This fixed insulating body hangs in transformer oil at up to 100 °C and carries eighteen contact blades, 12.5 x 3 mm, in three groups 120° apart at 16° pitch, their backs 102 mm below the cover's underside, each held by an 8 x 3 mm flat-oval tube 116.2 mm from the axis. Measured from that underside, it passes up through a 43 mm hole, takes an M42 x 1.5 nut whose top is 35 mm up and a flange with one 7.8 mm key, engages an 11 x 11 mm locator channel 30 mm off the axis, and guides a 19.8 mm journal below two O-rings and an M24 x 1.5 plug. A 4 x 50 mm spring pin, 5 mm below the underside and 9 mm off the axis, crosses a groove of the journal and holds it in. A 136 mm rotor cup turns inside and must stop 33° either side of middle under 10 N m; groups must stand 95 kV, the tank is filled under vacuum, and we need 5,000 a year.

The body has to insulate, seal and locate in hot oil, with many seats at exact angles. BMC pressed in one mould does all of it, with 1° of draft and bell walls of about 6 mm.

A stepped bell follows the rotor and carries a rim 246 mm across. Each blade lies in a slot 12.8 mm wide and 2.5 mm deep, whose sides take the twist when the terminal is tightened. Grooves 6.5 mm deep between the pads lengthen the surface path. Between groups, a notch with two 6 mm walls reaches down to 111.5 mm, below the blades.

Six ribs in the well, from 55 mm radius outward, stop the rotor, three at each end. The neck is 38 mm long and keeps 9 mm between its two nominal thread diameters, and 6 mm at the keyway. Two 6 mm vents just under the shoulder let trapped air out.

The part in CadQuery (millimetres):

```python
"""Stator, drawn upside down: z = 0 is the cover's underside, and z runs down into the oil.

A size that ends in _Z is a depth below that underside, one in _H a height above it.
"""

from math import cos, radians, sin, tan
import cadquery as cq

DRAFT = 1
SLOPE = tan(radians(DRAFT))
PHASES, TAPS, STEP = 3, 6, 16
PHASE_ANGLES = [360 / PHASES * i for i in range(PHASES)]
TAP_ANGLES = [phase + STEP * (i - (TAPS - 1) / 2) for phase in PHASE_ANGLES for i in range(TAPS)]
PHASE_GAP = 360 / PHASES - STEP * (TAPS - 1)
SWING = 2 * STEP + 1  # each way from the middle position, with a degree for rocking the contacts home
BLADE_T, BLADE_W, BLADE_Z = 3, 12.5, 102
TIP_R = 101
RIVET_R = 116.2
RIVET_W = 8
RIVET_T = 3
RIVET_PLAY = 0.3
SEAT_PLAY = 0.3
FOOT_T, SHELF = 6.5, 7  # the rivet's foot, and the resin that it clamps
NICK_D, NICK_Y = 2.4, 6.8
RIM_R, RIM_IN_R, RIM_Z = 123, 110, 98
PAD_W, PAD_Z = 25, 104.5
WALL, FLOOR_Z, WELL_R = 6, 81, 68.5
NOTCH_R, NOTCH_W, NOTCH_FLARE, NOTCH_Z = 86.5, 19, 10, 111.5
STEP_R, STEP_Z, WELL_Z = 52, 35, 56
SHOULDER_R, CONE_R, SHOULDER_T = 27, 32, 10
KEY_W, KEY_R = 10.2, 41  # for the tank's 11 x 11 locator channel, 30 from the axis
NECK_D = 42
THREAD_H = 14
NECK_H = 38
KEYWAY_W, KEYWAY_R = 8, 18
BORE_D, THRUST_H, SEAL_BORE, SEAL_H = 20, 1, 20.7, 13
VENT_D, VENT_Z = 6, 13.5  # inside the tank, they let the air out of the bell
RETAINER_D = 4
RETAINER_R = 9
RETAINER_Z = 5
STOP_R, STOP_Z, STOP_ANGLE = 55, 60, 6
CUP_R = 68
CUP_Z = 112
PACKING_L = 7.5
PLUG_H = SEAL_H + PACKING_L
PLUG_NOSE, PLUG_BORE, TAKE_UP = 5, 16, 2  # the hexagon stands off the neck, to be tightened on a leak
PLUG_THREAD = 24
PLUG_PITCH = 1.5
PLUG_RUN_OUT = 2.5
THROAT_H = PLUG_H + PLUG_NOSE - TAKE_UP


def outline(corners):
    """A sketch through corners (x, y), or (x, y, radius) where they are rounded."""
    points = [cq.Vector(*corner[:2]) for corner in corners]
    sketch = cq.Sketch().face(cq.Wire.makePolygon(points, close=True))
    for x, y, radius in [corner for corner in corners if len(corner) == 3]:
        sketch = sketch.reset().vertices(cq.selectors.NearestToPointSelector((x, y, 0))).fillet(radius)
    return sketch.reset()


def both_sides(half):
    """Corners on the +y side, with their mirror images."""
    return [(x, -y, *radius) for x, y, *radius in half] + half[::-1]


def rising(sketch, bottom, top):
    """A sketch extruded from bottom up to top, with draft."""
    return cq.Workplane("XY", origin=(0, 0, bottom)).placeSketch(sketch).extrude(top - bottom, taper=DRAFT)


def hanging(sketch, top, bottom):
    """A sketch extruded from top down to bottom, with draft."""
    return rising(sketch, 0, top - bottom).mirror("XY", (0, 0, top / 2))


def turned(body, angle):
    """A body turned about the stator's axis."""
    return body.rotate((0, 0, 0), (0, 0, 1), angle)


def wedge(apex, angle, start, end):
    """The stretch from x = start to end of a wedge that opens along +x from x = apex."""
    return outline(both_sides([(x, (x - apex) * tan(radians(angle / 2))) for x in (start, end)]))


def stop_outline(root_z, start, end):
    """The root of a drafted stop whose flanks are radial where it meets its mate."""
    return wedge(-abs(STOP_Z - root_z) * SLOPE / sin(radians(STOP_ANGLE / 2)), STOP_ANGLE, start, end)


def notch_outline(grown, radius):
    """A phase notch, grown by so much all round."""
    flare = radians(NOTCH_FLARE)
    root, mouth = [(x, NOTCH_W / 2 + grown / cos(flare) + (x - NOTCH_R) * tan(flare)) for x in (NOTCH_R - grown, RIM_R + WALL)]
    return outline(both_sides([(*root, radius), mouth]))


back_z, stock_r = FLOOR_Z - WALL, RIM_R + 1

# neck, stepped bell and rim
profile = outline([
    (NECK_D / 2, -NECK_H), (NECK_D / 2, -THREAD_H), (NECK_D / 2 + THREAD_H * SLOPE, 0),
    (SHOULDER_R, 0, 1), (CONE_R, STEP_Z - WALL, 2),
    (STEP_R + WALL - 0.5, STEP_Z - WALL, 5), (STEP_R + WALL, WELL_Z - WALL, 2),
    (WELL_R + WALL - 0.5, WELL_Z - WALL, 5), (WELL_R + WALL, back_z, 2),
    (stock_r, back_z), (stock_r, PAD_Z), (RIM_IN_R, PAD_Z), (RIM_IN_R - 0.5, FLOOR_Z),
    (WELL_R, FLOOR_Z, 1), (WELL_R - 0.5, WELL_Z, 2), (STEP_R, WELL_Z, 2), (STEP_R - 0.5, STEP_Z, 2),
    (SHOULDER_R - 2, STEP_Z, 4), (SHOULDER_R - WALL, SHOULDER_T, 3), (BORE_D / 2, SHOULDER_T, 1),
    (BORE_D / 2, -THRUST_H), (PLUG_BORE / 2 + 0.4, -THRUST_H), (PLUG_BORE / 2 + 0.15, -SEAL_H),
    (SEAL_BORE / 2, -SEAL_H), (SEAL_BORE / 2, -THROAT_H), (PLUG_THREAD / 2, -THROAT_H - PLUG_PITCH),
    (PLUG_THREAD / 2, PLUG_RUN_OUT - NECK_H), (PLUG_THREAD / 2 + 0.3, -NECK_H)])
stator = cq.Workplane("XZ").placeSketch(profile).revolve(360, (0, 0, 0), (0, 1, 0))

# creepage grooves leave the pads standing
for i, angle in enumerate(TAP_ANGLES):
    gap = STEP if (i + 1) % TAPS else PHASE_GAP
    groove = wedge(PAD_W / 2 / sin(radians(gap / 2)), gap, TIP_R, RIM_R + WALL)
    stator = stator.cut(turned(hanging(groove, PAD_Z, RIM_Z), angle + gap / 2))

# walls between the phases
wall = rising(notch_outline(WALL + 0.6, 7), back_z + 1, NOTCH_Z)
for phase in PHASE_ANGLES:
    stator = stator.union(turned(wall, phase + 180 / PHASES))
floor = stator.faces("|Z").faces(cq.selectors.NearestToPointSelector((0, 0, FLOOR_Z))).val()
stator = stator.newObject(floor.outerWire().Edges()).fillet(2)

# the outside, drafted both ways from the grooves' floor
outside = (
    cq.Workplane("XZ")
    .polyline([(0, -NECK_H - 1), (CUP_R + 2 * WALL, -NECK_H - 1), (RIM_R - (RIM_Z - WELL_Z) * SLOPE, WELL_Z),
               (RIM_R, RIM_Z), (RIM_R - (CUP_Z - RIM_Z) * SLOPE, CUP_Z), (0, CUP_Z)])
    .close()
    .revolve(360, (0, 0, 0), (0, 1, 0))
)
stator = stator.intersect(outside)

# notches
notch = rising(notch_outline(0.6, 2.5), back_z, NOTCH_Z)
for phase in PHASE_ANGLES:
    stator = stator.cut(turned(notch, phase + 180 / PHASES))

# end stops
stop = rising(stop_outline(WELL_Z - 1, STOP_R, WELL_R + 1), WELL_Z - 1, STOP_Z + 2)
for side in (-1, 1):
    for phase in PHASE_ANGLES:
        stator = stator.union(turned(stop, phase + side * (SWING + STOP_ANGLE)))

# locator key
key = outline(both_sides([(SHOULDER_R - 2, KEY_W / 2 + 0.4), (KEY_R, KEY_W / 2 + 0.4, 2)]))
stator = stator.union(hanging(key, STEP_Z - WALL + 1, 2))

# one keyway, so the position flange fits one way only
keyway = (
    cq.Workplane("XY", origin=(KEYWAY_R, 0, -THREAD_H - NECK_H))
    .box(NECK_D, KEYWAY_W, NECK_H, centered=(False, True, False))
)
retainer = (
    cq.Workplane("XZ", origin=(-RETAINER_R, 0, RETAINER_Z))
    .circle(RETAINER_D / 2)
    .extrude(CONE_R, both=True)
)
vent = cq.Workplane("XZ", origin=(0, 0, VENT_Z)).circle(VENT_D / 2).extrude(CONE_R, both=True)
stator = stator.cut(keyway).cut(retainer).cut(vent)

# seats of the blades
seat = cq.Workplane("XY").box(PAD_W, BLADE_W + SEAT_PLAY, BLADE_T, centered=(True, True, False))
slot = cq.Sketch().slot(RIVET_W - RIVET_T, RIVET_T + RIVET_PLAY + SHELF * SLOPE)
rivet_hole = hanging(slot, 0, -SHELF)
# the room behind a blade's seat for the rivet's foot and the anvil that backs it, open to the rim's outside
rivet_recess = (
    cq.Workplane("XY", origin=(RIVET_W / 2, 0, back_z - BLADE_Z))
    .slot2D(2 * RIVET_W + 1.2, FOOT_T + 1.6)
    .extrude(BLADE_Z - SHELF - back_z, taper=DRAFT)
)
nicks = (
    cq.Workplane("XY")
    .pushPoints([(0, NICK_Y), (0, -NICK_Y)])
    .circle(NICK_D / 2)
    .extrude(BLADE_T, both=True)
)
seat = seat.union(rivet_hole).union(rivet_recess).union(nicks).translate((RIVET_R, 0, BLADE_Z))
for angle in TAP_ANGLES:
    stator = stator.cut(turned(seat, angle))

result = stator
```
